A ring-shaped LED lamp lights the floor under a robot, and this part holds the lamp and spreads its light. The lamp's board is 132 to 160 mm in diameter and 1.6 mm thick and shines down through six curved slots, 6 mm wide, on a 146 mm circle in a flat plastic floor, while gearmotors pass over it 6.5 mm above that floor and must not touch the board. One motor's bracket hangs lower, 5.5 mm above the floor, and reaches in to 80 mm from the circle's centre. The lamp's socket stands 6 mm up from the board, and must lie where no motor passes. Expect 35,000 a year, dry indoor use and no load beyond the lamp's 25 g.

Only 6.5 mm is free between the floor and the motors, so diffuser, lamp holder and guard become one flat channel. It is 128 to 164 mm in diameter and 4.8 mm high, which leaves 1.7 mm to the motors and 0.7 mm to the bracket that passes over its outer wall.

The bottom is 1.0 mm thick and covers all six slots, so it also closes them against dirt. Two ledges, 2.8 mm up, bear the board at its edges and keep it 1.8 mm off the bottom. The board's top then lies at 4.4 mm, 0.4 mm below the walls, so that a motor that sags meets the ring first.

The LEDs, which hang under the board, set these heights. The usual 5 x 5 mm ones are 1.6 mm high, so they clear the bottom by 0.2 mm. With a 1.5 mm bottom, ledges 2.4 mm up and 4.4 mm walls they would have only 0.9 mm, and would hold the board 0.7 mm off its ledges and 0.3 mm above the walls. The bottom is thin because a 1.5 mm one with the same room for the LEDs would need 5.3 mm walls, only 0.2 mm from the bracket.

White translucent polycarbonate spreads the light. The ring is injection moulded, parted at its flat face, and all the walls have draft. It needs no screws: the flat face is bonded to the floor, and the lamp is bonded to the ledges.

The part in CadQuery (millimetres):

```python
"""Light ring. A channel: the lamp lies on its ledges, and its walls keep the motors off it."""

import cadquery as cq

STEP = 1  # thickness of the bottom
RING_R, RING_LEDGE = (64, 82), 2.8  # the LEDs, 1.6 high, hang between the bottom and the board on the ledges


def both_sides(corners):
    return [*corners, *((-c[0], *c[1:]) for c in corners[::-1])]


half = (RING_R[1] - RING_R[0]) / 2
side = [(half, 0), (half - 0.2, 4.8), (half - 1.5, 4.8), (half - 1.6, RING_LEDGE), (half - 3, RING_LEDGE), (half - 3.1, STEP)]

result = (
    cq.Workplane("XZ")
    .polyline([(sum(RING_R) / 2 + r, z) for r, z in both_sides(side)])
    .close()
    .revolve(360, (0, 0, 0), (0, 1, 0))
)
```
